Please design the base plate of a processor cooler; 30,000 a year. Datum: centre of its underside, x across, y along. Room is 82 x 120 mm.

- Below: a copper plate, 50 x 60 x 1.2 mm with 3.5 mm corners, soldered in half sunk. The processor bears on it over x = ±23.5.
- Four heat pipes, flattened to 7.4 x 3.5 mm, lie on the plate at y = -20, -11, 11 and 21.5, from x = -24 to 27.5, then turn up within x = 40.
- Above: soldered fins, and M2.5 screws at (±33, -27.2).
- Nuts with 6 mm shanks and 8.6 mm washers: (±35, 0), seated 5.5 mm up, 665 N each; (34.5, 47.5) and (-34.5, -47.5), seated 4 mm up, 165 N each. Split rings, 0.8 mm thick, 7.4 mm across and 8.2 when spread, snap on from below with their tops 4.1 mm under the seats, and must not spread once the nut rises 2.8 mm.
- A plastic carrier's posts, 6.4 mm at (35, -47) and 5.4 mm at (-35, 47), and its latches at (30.5, 52.5) and (-30.5, -52.5), all catch 4 mm up. Its fences stand beyond y = 52.8 and -52.8 at the latches' corners, and one reaches in to (38.3, 51.6).

The plate must conduct, take solder and stay flat under 1,330 N. Aluminium 6061-T6, 80 x 108 x 6 mm, is milled from sawn flat bar in two set-ups and nickel plated for the solder. Inside corners are 3.5 mm for the cutter.

Grooves 8 mm wide and 4.2 mm deep take the pipes and leave 1.8 mm above them. Two side notches from x = 28 let the pipes turn up and leave a 12 mm arm for the nut between them. At the edge of the processor's bearing the moment is 665 x 11.5 = 7.6 N m, and under even pressure it grows to 665 x (35 - 23.5 / 2) = 15.5 N m at the middle. There the 14 mm rib between the inner grooves, 5.4 mm thick over the copper plate, would alone see 227 MPa, close to the yield of 240 MPa; the outer ribs and the soldered plate and pipes share the load.

Under each nut an 8 mm bore ends at a 1.3 mm ledge. The ring spreads in the wider recess below, but not in the bore. Opposite corners are stepped down to 4 mm for nuts and latches. The post holes, 6.8 and 5.8 mm, differ so that a reversed carrier will not enter.

The part in CadQuery (millimetres):

```python
"""Base."""

import cadquery as cq

BASE_W, BASE_L, BASE_T = 80, 108, 6
MILL_R = 3.5
NOTCH_X, NOTCHES = 28, [(-24.7, -6), (6, 26.5)]  # where the pipes leave the base
STEP_X, STEP_Y, STEP_Z = 28, 42.5, 4  # lowered corners under the corner nuts
CUT_X, CUT_Y, CORNER_CHAMFER = 26.5, 52.5, 3  # room for the carrier's latches and fences
CORNER_RECESS_Z, MID_RECESS_Z = 1.5, 2.5  # under the nuts
COLLAR_BORE, LEDGE = 8, 1.3  # the collar rises to a ledge under the washer, in a bore too narrow for it to spread off
CORNER_NUT, MID_NUT_X = (34.5, 47.5), 35  # for the M4 studs of the narrow LGA3647 bolster plate
NUT_HOLE, SEAT_D, SEAT_Z, RECESS_W = 6.4, 9, 5.5, 9.4
POST_AT, POCKET_W = (35, -47), 7.4  # for the carrier's posts
POST_HOLES, POST_LEAD = (6.8, 5.8), 0.8  # unlike holes key the carrier
GROOVE_W, GROOVE_R, GROOVE_Z = 8, 1.5, 4.2
PLATE_W = 50
PLATE_L = 60
PLATE_SUNK = 0.6
PLATE_PLAY = 0.1
PIPES = [(-20, -16.5, 50), (-11, -9.8, 37), (11, 16, 36.5), (21.5, 37, 47.5)]
PIPE_END = -24
FOOT_SCREW, FOOT_THREAD = (33, -27.2), 2.5
FEET = [FOOT_SCREW, (-FOOT_SCREW[0], FOOT_SCREW[1])]


def rectangle(x0, x1, y0, y1):
    """A rectangle from its limits, with milled corners, as thick as the base."""
    return (
        cq.Workplane("XY")
        .center((x0 + x1) / 2, (y0 + y1) / 2)
        .rect(x1 - x0, y1 - y0)
        .extrude(BASE_T)
        .edges("|Z")
        .fillet(MILL_R)
    )


def both_ends(shape):
    """A feature and its twin, half a turn about z."""
    return shape.union(shape.rotate((0, 0, 0), (0, 0, 1), 180))


def base_outline():
    outline = (
        cq.Workplane("XY")
        .rect(BASE_W, BASE_L)
        .extrude(BASE_T)
        .cut(both_ends(rectangle(CUT_X, BASE_W, CUT_Y, BASE_L)))
        .edges("|Z")
        .filter(lambda e: abs(abs(e.Center().y) - CUT_Y) < 0.01 and abs(e.Center().x) > BASE_W / 2 - 0.01)
        .chamfer(CORNER_CHAMFER)
    )
    for y0, y1 in NOTCHES:
        outline = outline.cut(rectangle(NOTCH_X, BASE_W, y0, y1))
    return outline


step = both_ends(rectangle(STEP_X, BASE_W, STEP_Y, BASE_L))
base = base_outline()

# corner steps and latch pockets
latch_pocket = (
    cq.Workplane("XY", origin=(0, 0, STEP_Z))
    .center(POST_AT[0], POST_AT[1] - 5)
    .slot2D(10 + POCKET_W, POCKET_W, 90)
    .extrude(BASE_T)
)
base = base.cut(step.translate((0, 0, STEP_Z))).cut(both_ends(latch_pocket))

# recesses under the nuts
base = base.cut(step.translate((0, 0, CORNER_RECESS_Z - BASE_T)))
base = base.cut(
    cq.Workplane("XY")
    .pushPoints([(MID_NUT_X + 5, 0), (-MID_NUT_X - 5, 0)])
    .slot2D(10 + RECESS_W, RECESS_W)
    .extrude(MID_RECESS_Z)
)

# pocket for the contact plate
base = base.cut(
    cq.Workplane("XY")
    .rect(PLATE_W + 2 * PLATE_PLAY, PLATE_L + 2 * PLATE_PLAY)
    .extrude(PLATE_SUNK)
    .edges("|Z")
    .fillet(MILL_R)
)

grooves = (
    cq.Workplane("XY")
    .pushPoints([(PIPE_END + BASE_W / 2 - GROOVE_W / 2, y) for y, _, _ in PIPES])
    .slot2D(BASE_W, GROOVE_W)
    .extrude(GROOVE_Z)
    .edges(">Z")
    .fillet(GROOVE_R)
)
base = base.cut(grooves)

for (x, y), seat in ((CORNER_NUT, STEP_Z), ((MID_NUT_X, 0), SEAT_Z)):
    base = base.cut(
        cq.Workplane("XY")
        .pushPoints([(x, y), (-x, -y)])
        .circle(COLLAR_BORE / 2)
        .extrude(seat - LEDGE)
    )

base = (
    base.faces(">Z")
    .workplane(origin=(0, 0, BASE_T))
    .pushPoints([(MID_NUT_X, 0), (-MID_NUT_X, 0)])
    .cboreHole(NUT_HOLE, SEAT_D, BASE_T - SEAT_Z)
)
base = (
    base.faces(">Z")
    .workplane(origin=(0, 0, BASE_T))
    .pushPoints([CORNER_NUT, (-CORNER_NUT[0], -CORNER_NUT[1])])
    .hole(NUT_HOLE)
)
base = (
    base.faces(">Z")
    .workplane(origin=(0, 0, BASE_T))
    .pushPoints(FEET)
    .hole(FOOT_THREAD)
)
for side, d in zip((1, -1), POST_HOLES):
    base = (
        base.faces("<Z")
        .workplane(origin=(0, 0, 0))
        .pushPoints([(side * POST_AT[0], -side * POST_AT[1])])  # y is flipped, seen from below
        .cskHole(d, d + 2 * POST_LEAD, 90)
    )

result = base
```
